We need the washer that holds a bevel gear on the end of its shaft. Measured from the point where the two gear axes cross, the gear's flat front face lies at 16.7 mm and the shaft's end at 17 mm. The gear's bore is 12 mm, 13 over its chamfer, and its keyway, 4 mm wide, reaches 7.8 mm from the axis. The shaft has an M4 thread, 9 mm deep, for an M4 × 12 screw with a head 7 mm across and 4 mm high.

The screw pulls with about 4 kN, and the washer must pass that to the gear. The opposite gear's teeth sweep to 14 mm from this shaft's axis, and the screw's head must stay at least 5 mm from the crossing point. It all turns at up to 6,000 rpm in grease. Make 4,000 a year.

The washer has to bridge a 12 mm bore under a 7 mm screw head, so it is a thick disc: 18 mm across and 4 mm thick, in 42CrMo4, turned from bar.

On the gear it bears between 13 and 18 mm, less 6 mm² for the keyway: about 116 mm², so 4 kN presses with 34 MPa. Its rim stays 5 mm inside the sweep of the opposite teeth.

The thickness also suits the screw. Of its 12 mm, 4 lie in the washer and 0.3 in the gap to the shaft, so 7.7 mm enter the 9 mm thread and the screw can't bottom. A washer under 2.7 mm would let it. The head ends 8.7 mm from the crossing point.

The hole is 4.5 mm. Only the screw's side has chamfers; the side toward the gear stays flat to its edge for full contact.

The part in FreeCAD (millimetres):

```python
"""Gear washer. Its face on the gear, 16.7 mm from where the gear axes cross, is z = 0; z runs toward that crossing point."""

import FreeCAD as App
import Part
from FreeCAD import Vector

EDGE = 0.5
CLEAR = {2.5: 2.9, 3: 3.4, 4: 4.5, 5: 5.5}  # clearance holes
GEAR_WASHER_D, GEAR_WASHER_T = 18, 4


def half_section(corners):
    """(radius, z) points of a closed list of corners, each (diameter, z) or (diameter, z, chamfer)."""
    plain = [Vector(c[0] / 2, 0, c[1]) for c in corners]
    points = []
    for k, (corner, p) in enumerate(zip(corners, plain)):
        beside = (plain[k - 1], plain[(k + 1) % len(plain)])
        points += [p + (q - p).normalize() * corner[2] for q in beside] if len(corner) > 2 else [p]
    return [(p.x, p.z) for p in points]


def turned(corners):
    """The face that is revolved about z for a round piece."""
    points = [Vector(r, 0, z) for r, z in half_section(corners)]
    return Part.Face(Part.makePolygon(points + points[:1]))


GEAR_WASHER_TURNED = [(CLEAR[4], 0), (GEAR_WASHER_D, 0), (GEAR_WASHER_D, GEAR_WASHER_T, EDGE), (CLEAR[4], GEAR_WASHER_T, 0.3)]

washer = turned(GEAR_WASHER_TURNED).revolve(Vector(0, 0, 0), Vector(0, 0, 1), 360)

result = washer
Part.show(result)
```
